A robot's wrist hangs on the end of its forearm by a shaft put in from one side; this part completes the pivot from the other side, carries that ear of the wrist and fixes it sideways. Along the pivot from the forearm's middle plane, the outer face of a taper roller bearing with a 40 mm bore lies at 55 mm, a lip seal for a Ø50 surface at 57 to 65, and the aluminium ear, bored Ø50 and able to be tapped, at 68 to 110 with a flat Ø106 boss outside; the Ø40 shaft ends at 99 and is tapped M16. The part must press the bearing onto its spacer ring when the shaft's screw is tightened; this ear passes up to about 12 kN into the part, and production is 200 robots a year.

One turned piece can do four jobs here: push the bearing, run under the seal, carry the ear and close it outside.

The tube is Ø50 outside, less 0.02 for a sliding fit, and 40 inside over the shaft. Its end face presses on the bearing at 55 mm. The bore's floor lies at 100, 1 mm beyond the shaft's end, so the M16 screw clamps the bearings and never pulls the sleeve against the shaft. The floor and cap leave 16 mm of steel under the screw's head.

The cap is Ø104 × 6 and rests on the ear's boss. Four M6 screws on a 78 mm circle, in the middle of its rim, fix the wrist sideways.

At 12 kN on 50 × 42 mm the ear sees about 6 MPa, which is little for aluminium. 42CrMo4 gives the seal and the clamped face a strong surface. The piece is turned and parted from bar, and its cap drilled and painted.

CAD program (CadQuery, mm):

```python
"""Wrist sleeve."""

import cadquery as cq

LEAD = 0.8
BORE, WIDE, SEAL = 40, 19, 50  # wrist bearing 32008 and its seal
FIT = 0.02
CAP_D, CAP_THICK, CAP_Y = 104, 6, 110
BOLTS_N, BOLTS_R, BOLTS_D, BOLTS_START = 4, 39, 6, 45  # a circle of screws
CLEAR = {6: 6.6, 16: 17.5}

WRIST_SEAT_Y = 36  # the cups' shoulders
CONE_Y, SHAFT_END, SLEEVE_D = WRIST_SEAT_Y + WIDE, 99, SEAL - FIT

# the sleeve and its cap
body = (
    cq.Workplane("XY", origin=(0, 0, CONE_Y))
    .circle(SLEEVE_D / 2)
    .extrude(CAP_Y - CONE_Y)
    .faces("<Z").edges().chamfer(1)
    .faces(">Z").workplane()
    .circle(CAP_D / 2)
    .extrude(CAP_THICK)
    .faces(">Z").edges().chamfer(1.5)
)

# the shaft's bore, and the clearance for its end screw
body = (
    body.faces(">Z").workplane()
    .hole(CLEAR[16])
    .faces("<Z").workplane()
    .hole(BORE, SHAFT_END + 1 - CONE_Y)
    .faces("<Z").edges(cq.selectors.RadiusNthSelector(0)).chamfer(LEAD)
)

# the cap's screw holes
result = (
    body.faces(">Z").workplane()
    .polarArray(BOLTS_R, BOLTS_START, 360, BOLTS_N)
    .hole(CLEAR[BOLTS_D])
)
```
